- Last gear of the train that folds a toy robot at the hips. It turns 85° back and forth.
- Driven by a 10-tooth pinion, module 0.8, 20°, profile shift +0.4, 8 mm wide, 18.4 mm away. Ratio 3.6:1.
- Datum: the shoulder of the crank that it turns. From there the crank has a hexagon 7.8 mm long, 9.56 mm across flats at the shoulder and 9.40 mm at its end.
- The pinion's teeth run from 0.2 to 8.2 mm from the datum. Seen from the crank, with the robot standing, the pinion lies 58° anticlockwise from a corner of the hexagon.
- A bush turns beside the gear at 7.9 mm from the datum, and a passing wheel at 8.2 mm. The housing is 31 mm in diameter.
- On the crank's side, a link runs loose on a pin at 13 mm radius. The gear has to keep it from sliding off.
- Torque: 0.9 N m when the clutch slips, 1.3 N m at worst. Greased.
- 60,000 a year.

The ratio gives 36 teeth, shifted in by 0.4 to match the pinion. At 1.3 N m the tooth force is 1,300 / 14.4 = 90 N. The teeth meet over 7.6 mm. Shifted in and thinned for backlash, they would be only 1.23 mm thick at a sharp root, and a load at the tip would have an arm of 1.68 mm. So sharp roots would see 6 × 90 × 1.68 / (7.6 × 1.23²), about 79 MPa. Plain nylon yields near 45 MPa when damp, so I mould the gear in PA6 with 30% glass, which then bears some 110 MPa.

Glass-filled nylon cracks from a sharp corner: even a radius of 0.05 mm would leave 76 MPa with a notch factor of 1.6, about 120 MPa. So the tooth roots have a radius of 0.25 mm. The pinion's tips pass 0.36 mm above the roots, so they clear it. With the radius, the root is 1.30 mm thick and the arm 1.55 mm: 65 MPa, or about 90 MPa with a notch factor of 1.4.

A sector would cover 85°, but a full wheel shrinks evenly and stays round. Its 29.8 mm disc also reaches over the loose link's pin and shuts the link in.

From the far side I core a ring 5.4 mm deep. That leaves a 2.4 mm web and about 2 mm of rim under the teeth, so there is no thick lump to sink. The web lies on the crank's side, where it faces the link.

The bore is a hexagon with the crank's own taper and 0.04 mm of interference. It presses home against the shoulder.

The model, in CadQuery:

```python
"""Hip gear. Pressed on the crank's hexagon; it keeps the waist link on the crank's pin.
Its axis is x. The crank's shoulder, the datum, is at x = -4.2, and the gear reaches from there to x = -12."""

import math
import cadquery as cq


def polar(centre, radius, angle):
    return centre[0] + radius * math.cos(math.radians(angle)), centre[1] + radius * math.sin(math.radians(angle))


BORE_DRAFT = 0.6
MODULE = 0.5
SHIFT = 0.4
BACKLASH = 0.12
GRIP = 0.04
BIG_MODULE = 0.8
HIP_TEETH = 36
ROOT_FILLET = 0.25  # the pinion's tips pass 0.36 above the roots
HIP_MESH = 58
HIP_GEAR_X = (-12, -4.2)
CRANK_KEY = 9.4


def gear_outline(teeth, level, module=MODULE, phase=0.0):
    """The outline of an involute wheel across x with a tooth at phase; wheels are shifted in, and share the backlash with their pinions."""
    shift, pressure = -SHIFT, math.radians(20)
    pitch = module * teeth / 2
    base, root, tip = pitch * math.cos(pressure), pitch + module * (shift - 1.25), pitch + module * (shift + 1)
    thick = module * (math.pi / 2 + 2 * shift * math.tan(pressure)) - BACKLASH * 0.5 * module / MODULE

    def roll(r):
        a = math.acos(min(base / r, 1))
        return math.tan(a) - a

    def half(r):
        return math.degrees(thick / 2 / pitch + roll(pitch) - roll(r))

    radii = (root, (max(root, base) + tip) / 2, tip)
    outline = cq.Workplane("YZ", origin=(level, 0, 0))
    for k in range(teeth):
        middle = phase + 360 * k / teeth
        rising = [polar((0, 0), r, middle - half(r)) for r in radii]
        falling = [polar((0, 0), r, middle + half(r)) for r in reversed(radii)]
        outline = outline.lineTo(*rising[0]) if k else outline.moveTo(*rising[0])
        outline = outline.threePointArc(*rising[1:]).lineTo(*falling[0]).threePointArc(*falling[1:])
    return outline.close()


start, end = HIP_GEAR_X
pitch_radius = BIG_MODULE * HIP_TEETH / 2

gear = (
    gear_outline(HIP_TEETH, start, BIG_MODULE, HIP_MESH + 180 / HIP_TEETH)
    .extrude(end - start)
    .edges("|X")
    .filter(lambda e: math.hypot(e.Center().y, e.Center().z) < pitch_radius)  # the inner edges are the tooth roots
    .fillet(ROOT_FILLET)
)

groove = (
    cq.Workplane("XY")
    .polyline([(start - 0.1, 13.8 / 2), (end - 2.4, 14 / 2), (end - 2.4, 22 / 2), (start - 0.1, 22.2 / 2)])
    .close()
    .revolve(360, (0, 0, 0), (1, 0, 0))
)

# the hexagon widens toward the crank's shoulder
depth = end - start + 0.2
across = CRANK_KEY - GRIP
wide = across + 2 * depth * math.tan(math.radians(BORE_DRAFT))
bore = (
    cq.Workplane("YZ", origin=(start - 0.1, 0, 0))
    .polygon(6, 2 * across / math.sqrt(3))
    .workplane(offset=depth)
    .polygon(6, 2 * wide / math.sqrt(3))
    .loft(ruled=True)
)

result = gear.cut(groove).cut(bore)
```
